- Holds a laser's mirror housing square on a carriage. 100 a year.
- Datum: centre of the carriage's mounting face; x up, y left, z out.
- Carriage: four M5 threads at x ±27, y ±15. Two 4 mm dowels stand out 5 at (-12, 15) and (12, -15). The carriage is 84 long.
- Housing: 36 wide, with its flat back at z 7 and its right flank at y -16. That flank has two M4 threads at x -15.5 and -4.5, z 12, for screws 12 long, 7 to 8 deep at most.
- Above x 0.5, a mirror holder as wide as the housing tilts by a few degrees and needs 2 free behind it.
- The housing must lie flat over the carriage screws.
- Head 0.25 kg, shaken at up to 30 m/s² sideways. The mirror's angle must survive refitting.

The load is small, 0.25 x 30 = 7.5 N, so repeatable position decides the shape. I mill it in one piece from 6061: a plate that sets the housing's distance and a cheek that sets its side.

The plate is 70 x 44 mm and 7 mm thick, which brings its face to the housing's back. The two dowels fit 4.03 mm holes, so it returns to the same place after it has been off. Countersunk M5 screws keep the face clear for the housing.

The cheek stands on the right edge, 21 mm long, 10 high and 6 thick, with its inner face at y -16. Two M4 screws through it draw the housing's flank against it. With 6 mm clamped, a 12 mm screw reaches 6 mm into its thread and can't bottom.

Above x 0.5 the plate is cut back 2 mm so that the mirror holder can tilt. The 5 mm left there still takes the countersinks, which are 2.9 mm deep.

The part in CadQuery (millimetres):

```python
"""Head bracket."""

import cadquery as cq

MOUNT_HOLES = [(x, y) for x in (-27, 27) for y in (-15, 15)]  # M5
DOWEL_HOLES = [(-12, 15), (12, -15)]
DOWEL_D = 4
MIRROR_ABOVE = 21.5  # over the middle of the carriage
HEAD_PLATE_T, HEAD_PLATE_L, HEAD_PLATE_W = 7, 70, 44
HEAD_RELIEF = 2  # above the cheek the plate stands back, so that the mirror holder can tilt
CHEEK_H, CHEEK_LOW, CHEEK_HIGH = 10, -42, -21
HOUSING_RIGHT = 16
HOUSING_W = 36
HOUSING_SCREWS = [(13, z) for z in (-37, -26)]
CLEARANCE = {3: 3.4, 4: 4.5, 5: 5.5, 6: 6.6}
SUNK_HEAD = {3: 6.72, 5: 11.2}

HEAD_OUT = HEAD_PLATE_T + HOUSING_W / 2  # beam axis over the carriage
CHEEK_X = HOUSING_RIGHT
HEAD_SCREWS = [(x, y, HEAD_PLATE_T - HEAD_RELIEF * (x > 0)) for x, y in MOUNT_HOLES]


def make_head_bracket():
    """In the carriage's directions: x up, y to the left."""
    cheek = cq.Workplane(
        origin=(MIRROR_ABOVE + CHEEK_LOW, -HEAD_PLATE_W / 2, HEAD_PLATE_T)
    ).box(CHEEK_HIGH - CHEEK_LOW, HEAD_PLATE_W / 2 - CHEEK_X, CHEEK_H, centered=False)
    relief = cq.Workplane(
        origin=(MIRROR_ABOVE + CHEEK_HIGH, 0, HEAD_PLATE_T - HEAD_RELIEF)
    ).box(HEAD_PLATE_L, HEAD_PLATE_W, HEAD_RELIEF, centered=(False, True, False))
    back = cq.Workplane(cq.Plane(origin=(0, 0, 0), xDir=(1, 0, 0), normal=(0, 0, -1)))
    side = cq.Workplane("XZ", origin=(0, -HEAD_PLATE_W / 2, 0))

    return (
        cq.Workplane()
        .box(HEAD_PLATE_L, HEAD_PLATE_W, HEAD_PLATE_T, centered=(True, True, False))
        .edges("|Z")
        .fillet(3)
        .union(cheek)
        .cut(relief)
        .copyWorkplane(cq.Workplane("XY"))
        .pushPoints(HEAD_SCREWS)
        .cskHole(CLEARANCE[5], SUNK_HEAD[5], 90)
        .copyWorkplane(back)
        .pushPoints([(x, -y) for x, y in DOWEL_HOLES])
        .cskHole(DOWEL_D + 0.03, DOWEL_D + 0.03 + 2 * 0.3, 90)
        .copyWorkplane(side)
        .pushPoints([(MIRROR_ABOVE + z, HEAD_OUT - y) for y, z in HOUSING_SCREWS])
        .hole(CLEARANCE[4], HEAD_PLATE_W / 2 - CHEEK_X)
    )


result = make_head_bracket()
```
